A router spindle turns at 24,000 rpm, clockwise from above, with 0.87 N m and up to 500 N sideways at the cutter's tip, and needs its shaft. Heights count from the body's lower end: the tip is at -80, and an ER20 collet (20 mm mouth, 8 degrees a side) with an M25 x 1.5 nut sits at the nose, -48, where 13 mm shanks must enter 34 mm deep. Two P4 bearings of 25 mm bore fill 3 to 27, clamped from below by an M25 x 1.5 nut that reaches to -8.5; a P4 bearing of 15 mm bore fills 175 to 184 under an M15 x 1 nut 6 mm high, and a guard closes the space at 192. An 18 mm bore rotor fills 56 to 158, with a 6 mm balance ring at each end. A spanner must hold the shaft between -35 and -8.5; 300 a year.

Bending stress is worst where the shaft steps down to the 18 mm rotor seat. The upper bearing pushes with 500 × 95 / 164.5 = 289 N, 129.5 mm away, which makes 37 N m and 65 MPa, low for tempered 42CrMo4. The steel is chosen because its nose can be induction hardened against wear by collets and spanners.

The shaft is turned from 32 mm bar, 239 mm long, with a 30 mm collar as the front bearings' shoulder. Diameters step down from there to the top, so every part slides on from an end. Bearing journals are ground to ±0.003 mm, as P4 rings ask, and the rotor seat to 18.03 mm for a shrink fit.

The taper runs out into a 13.5 mm bore that ends 34 mm deep, for 13 mm shanks. Flats 19 mm across sit in a 22.5 mm neck, between the two M25 threads. The top thread is left-handed, so that running up to speed tightens its nut.

CAD program (FreeCAD, mm):

```python
"""Spindle shaft."""

import math

import FreeCAD as App
import Part
from FreeCAD import Vector

LEAD_IN = 0.5
SHRINK = dict(jacket=0.08, shell=0.04, rotor=0.03, ring=0.05)  # interference of the spindle's shrink fits


def both(size, about=0):
    return about - size, about + size


B7002 = (15, 32, 9)
B7005 = (25, 47, 12)
ROTOR = (18, 29.4)
ROTOR_Z = (56, 158)
FRONT_BEARING_Z = 3
REAR_BEARING_Z = 175
FRONT_SHOULDER_Z, REAR_BEARING_TOP = FRONT_BEARING_Z + 2 * B7005[2], REAR_BEARING_Z + B7002[2]
ER_THREAD, ER_MOUTH, ER_TAPER, SHAFT_NOSE_Z, NECK_D, NECK_Z, NECK_FLATS = (25, 1.5), 20, 8, -48, 22.5, (-24, -8), 19  # ER20, DIN 6499
SHAFT_TOP, SHAFT_COLLAR, TOOL_ROOM = 191, (30, 40), (13.5, 34)  # the taper runs out in a bore that takes the collet's end and a 13 shank
TAPER_L = (ER_MOUTH - TOOL_ROOM[0]) / (2 * math.tan(math.radians(ER_TAPER)))
BALANCE_H = 6
ROTOR_SEAT = (ROTOR_Z[0] - BALANCE_H, ROTOR_Z[1] + BALANCE_H)
SHAFT_RELIEFS = [(NECK_D, *NECK_Z), (NECK_D, FRONT_BEARING_Z - 2.5, FRONT_BEARING_Z + 0.65), (13.4, *both(1, REAR_BEARING_TOP))]
SHAFT_OUTER = [(ER_THREAD[0], SHAFT_NOSE_Z, 1), (B7005[0], FRONT_SHOULDER_Z), (SHAFT_COLLAR[0], FRONT_SHOULDER_Z, 0.3), (SHAFT_COLLAR[0], SHAFT_COLLAR[1], LEAD_IN),
               (22, SHAFT_COLLAR[1]), (22, ROTOR_SEAT[0], 0.3), (ROTOR[0] + SHRINK["rotor"], ROTOR_SEAT[0]), (ROTOR[0] + SHRINK["rotor"], ROTOR_SEAT[1]), (17.5, ROTOR_SEAT[1] + 1),
               (17.5, REAR_BEARING_Z, 0.2), (B7002[0], REAR_BEARING_Z), (B7002[0], SHAFT_TOP, 0.8)]
SHAFT_INNER = [(ER_MOUTH, SHAFT_NOSE_Z), (TOOL_ROOM[0], SHAFT_NOSE_Z + TAPER_L), (TOOL_ROOM[0], SHAFT_NOSE_Z + TOOL_ROOM[1]), (0, SHAFT_NOSE_Z + TOOL_ROOM[1]), (0, SHAFT_TOP)]


def block(x, y, z):
    """A box between two values of each coordinate."""
    return Part.makeBox(abs(x[1] - x[0]), abs(y[1] - y[0]), abs(z[1] - z[0]), Vector(min(x), min(y), min(z)))


def chamfered(outer, inner):
    """The points (diameter, z) around a turned piece's half section; a corner's third number is its chamfer."""
    ring = [(d / 2, z, *c) for d, z, *c in (*outer, *inner[::-1])]
    corners = []
    for before, (r, z, *c), after in zip([ring[-1], *ring], ring, [*ring[1:], ring[0]]):
        shares = [(p, c[0] / math.dist(p[:2], (r, z))) for p in (before, after)] if c else [(after, 0)]
        corners += [(2 * (r + (p[0] - r) * s), z + (p[1] - z) * s) for p, s in shares]
    return corners


def half_section(outer, inner):
    """The face that a turned piece is revolved from."""
    points = [Vector(d / 2, 0, z) for d, z in chamfered(outer, inner)]
    return Part.Face(Part.makePolygon([*points, points[0]]))


def groove(diameter, z0, z1, outside):
    ring = Part.makeCylinder(outside / 2 + 0.5, z1 - z0, Vector(0, 0, z0))
    return ring.cut(Part.makeCylinder(diameter / 2, z1 - z0, Vector(0, 0, z0)))


NECK_FLAT_Z = (NECK_Z[0] + 3, NECK_Z[0] + 12)

shaft = half_section(SHAFT_OUTER, SHAFT_INNER).revolve(Vector(0, 0, 0), Vector(0, 0, 1), 360)
for diameter, z0, z1 in SHAFT_RELIEFS:
    shaft = shaft.cut(groove(diameter, z0, z1, ER_THREAD[0]))
for side in (1, -1):  # spanner flats
    shaft = shaft.cut(block((side * NECK_FLATS / 2, side * NECK_D), both(NECK_D), NECK_FLAT_Z))

result = shaft.removeSplitter()
Part.show(result)
```
